A cable conduit, 24 mm thick, climbs the outer face of a robot's lower arm and rubs where that face bulges. We want a mount that holds it clear.

The casting has a milled flat, 68 mm across the arm and 56 along it. From its centre, x runs across and y along. There are two M6 threads at (-16, ±15), usable 12 mm deep. Further up, the arm's surface rises 15 mm above this flat, with its crest 286 mm from the flat's centre, and the conduit must pass over it. The next clip, 662 mm up, holds the conduit's underside 9 mm above the level of this flat. The conduit runs along y at x +19, in a bought clip. The clip has a 2 mm foot and an M6 x 12 screw, which stands 21 mm to the side of the conduit's centre.

Allow 100 N in any direction, as the arm swings fast. Steam and cleaning water reach it. One per robot makes 200 a year.

The height decides this part. The clip's foot lifts the conduit by 2 mm, so a block of 14 mm would put its underside 16 mm above the flat. That is enough at this clip, but not at the bulge: on a straight line to the next clip the underside would fall to 16 - 7 x 286 / 662 = 13 mm at the crest, 2 mm too low, and the conduit would still rub. So the block is 24 mm high. The conduit, drawn straight between the two clips, then passes the crest at 26 - 17 x 286 / 662 = 18.7 mm, 3.7 mm clear.

I mill the block from 6061 bar, 64 x 52 mm with 12 mm corners. It is light, it sits inside the milled flat, and the conduit lies over it rather than hanging past its edge.

Two M6 x 20 screws go in at x -16. Their heads are sunk into counterbores 16 mm deep, so that they lie 10 mm below the top, and 12 mm of thread grips the arm. The clip's own thread follows from its geometry: 21 mm from the conduit's line at x +19, which is x -2. It is drilled right through, to give the tap room.

Tumbling takes off sharp edges that could chafe the conduit, and paint keeps the water away.

CAD program (CadQuery, mm):

```python
"""Saddle."""

import cadquery as cq

CLEARANCE = {6: 6.6}
COUNTERBORE = {6: 11}

CLIP_REACH = 9
CLIP_BOLT_D = 6
CONDUIT_D = 24
SADDLE_SIZE, SADDLE_T = (64, 52, 12), 24  # so high that the conduit passes the arm's bulge on its way to the next clip
SADDLE_BOLT_D, SADDLE_GRIP = 6, 8
SADDLE_BOLTS = [(-16, -15), (-16, 15)]
SADDLE_CLIP = (19 - CONDUIT_D / 2 - CLIP_REACH, 0)

width, height, radius = SADDLE_SIZE

plate = (
    cq.Workplane("XY")
    .box(width, height, SADDLE_T, centered=(True, True, False))
    .edges("|Z")
    .fillet(radius)
)

# Clearance holes, counterbored from the top
plate = (
    plate.faces(">Z")
    .workplane(origin=(0, 0, SADDLE_T))
    .pushPoints(SADDLE_BOLTS)
    .cboreHole(CLEARANCE[SADDLE_BOLT_D], COUNTERBORE[SADDLE_BOLT_D], SADDLE_T - SADDLE_GRIP)
)

# The P-clip's hole, threaded right through
plate = (
    plate.faces(">Z")
    .workplane(origin=(0, 0, SADDLE_T))
    .pushPoints([SADDLE_CLIP])
    .hole(CLIP_BOLT_D)
)

result = plate
```
